This is the base of a clamp-on bath grab rail. It sits on the rim, bears on the outer wall and takes the clamp screw's thrust. Datum: the horizontal seat for guide and legs, and the vertical face behind the outer-wall pad.

- Rim pad, 150 x 77 mm, under the seat, from 5 to 82 mm bathward of the face.
- Outer-wall pad, 150 x 86 mm, from 8.5 to 94.5 mm below the seat.
- Guide: 35 mm square tube lying on the seat, outer corners R7, ending 30 mm outward of the face. A 10 mm screw runs on its axis and may lie 1 mm off line; its 25 mm washer thrusts inward here.
- Two hollow 25 mm legs, 40 mm bathward, 116 mm apart, which must vent during finishing.
- Loads: 2800 N between wall pad and screw; 156 N m from the legs.
- Room: 180 mm along the rim, 125 mm below the seat, 40 mm outward.
- Wet bathroom. 30,000 a year.

The wall pad pushes at 51.5 mm below the seat, and the screw pulls above it. A plain angle of 4 mm plate, 160 mm wide, would carry 2800 N x 49.5 mm at its bend, about 325 MPa, and would spread. I carry the strip on through a U-bend, 34 mm across, and up as a brace to the guide's end. Once the guide is welded on, that makes a closed frame.

It is S355MC, the cold-forming grade, 4 mm throughout, from a progressive die. The top bend has an inner radius of 4 mm and the U one of 13 mm.

The brace keeps its full width up to about 26 mm above the U's lowest point, then tapers to the guide's 35 mm, with 12 mm blends at the changes of direction. Its tip follows the tube's corners. The screw hole is 13 mm, which gives the 10 mm screw 1.5 mm of float all round before coating. An 8 mm vent lies under each leg, and the free corners of the top plate are rounded to 6 mm.

The part in FreeCAD (millimetres):

```python
"""Fixed jaw. X runs outward from the face behind the outer-wall pad, Y along the rim, Z up from the U-bend's lowest point; the seat is at TOP_Z."""

import math

import FreeCAD as App
import Part
from FreeCAD import Vector

JAW_T = 4
JAW_W = 160
TOP_Z = 112  # upper face of the top plate
TOP_REACH = 84
TOP_BEND_R = 4
TOP_CORNER_R = 6
U_R = 17  # outside
U_WIDTH = 2 * U_R
BRACE_X = U_WIDTH - JAW_T  # inner face of the brace
BRACE_SHOULDER_Z = 30  # the brace narrows from here up
BRACE_BLEND_R = 12
SCREW_HOLE_D = 13  # lets the M10 screw float into line with its nut
FOOT_VENT_D = 8  # under each leg
LOOP_X = -40
LOOP_R = 58
GUIDE = 35  # square tube, outside
GUIDE_WALL = 3.5  # the tube's outer corner radius is twice this
AXIS_Z = TOP_Z + GUIDE / 2


def jaw_section():
    """Top plate, face and U-bend."""
    bend_z = TOP_Z - JAW_T - TOP_BEND_R

    def point(x, z):
        return Vector(x, -JAW_W / 2, z)

    def bend_middle(radius):
        d = radius * math.sqrt(0.5)
        return point(-TOP_BEND_R + d, bend_z + d)

    top_outer = point(-TOP_REACH, TOP_Z)
    top_inner = point(-TOP_REACH, TOP_Z - JAW_T)
    bend_outer = [point(-TOP_BEND_R, TOP_Z), bend_middle(TOP_BEND_R + JAW_T), point(JAW_T, bend_z)]
    u_inner = [point(JAW_T, U_R), point(U_R, JAW_T), point(BRACE_X, U_R)]
    u_outer = [point(U_WIDTH, U_R), point(U_R, 0), point(0, U_R)]
    bend_inner = [point(0, bend_z), bend_middle(TOP_BEND_R), point(-TOP_BEND_R, TOP_Z - JAW_T)]
    curves = [
        Part.LineSegment(top_outer, bend_outer[0]),
        Part.Arc(*bend_outer),
        Part.LineSegment(bend_outer[2], u_inner[0]),
        Part.Arc(*u_inner),
        Part.LineSegment(u_inner[2], u_outer[0]),
        Part.Arc(*u_outer),
        Part.LineSegment(u_outer[2], bend_inner[0]),
        Part.Arc(*bend_inner),
        Part.LineSegment(bend_inner[2], top_inner),
        Part.LineSegment(top_inner, top_outer),
    ]
    return Part.Face(Part.Wire([c.toShape() for c in curves]))


def edges_along(shape, direction):
    """Edges whose two ends lie on a line in the given direction."""
    return [
        e
        for e in shape.Edges
        if len(e.Vertexes) == 2
        and (e.Vertexes[1].Point - e.Vertexes[0].Point).cross(direction).Length < 1e-6
    ]


jaw = jaw_section().extrude(Vector(0, JAW_W, 0))
corners = [e for e in edges_along(jaw, Vector(0, 0, 1)) if e.CenterOfMass.x < -TOP_REACH + 0.01]
jaw = jaw.makeFillet(TOP_CORNER_R, corners)

side = [(JAW_W / 2, U_R), (JAW_W / 2, BRACE_SHOULDER_Z), (GUIDE / 2, TOP_Z), (GUIDE / 2, TOP_Z + GUIDE)]
outline = [*side, *[(-y, z) for y, z in reversed(side)], side[0]]
brace = Part.Face(Part.makePolygon([Vector(BRACE_X, y, z) for y, z in outline])).extrude(Vector(JAW_T, 0, 0))
blends = [e for e in edges_along(brace, Vector(1, 0, 0)) if U_R + 1 < e.CenterOfMass.z < TOP_Z + 1]
brace = brace.makeFillet(BRACE_BLEND_R, blends)
corners = [e for e in edges_along(brace, Vector(1, 0, 0)) if e.CenterOfMass.z > TOP_Z + GUIDE - 0.01]
brace = brace.makeFillet(2 * GUIDE_WALL, corners)
brace = brace.cut(Part.makeCylinder(SCREW_HOLE_D / 2, JAW_T, Vector(BRACE_X, 0, AXIS_Z), Vector(1, 0, 0)))
jaw = jaw.fuse(brace).removeSplitter()

for y in (-LOOP_R, LOOP_R):
    jaw = jaw.cut(Part.makeCylinder(FOOT_VENT_D / 2, JAW_T, Vector(LOOP_X, y, TOP_Z - JAW_T)))

result = jaw
Part.show(result)
```
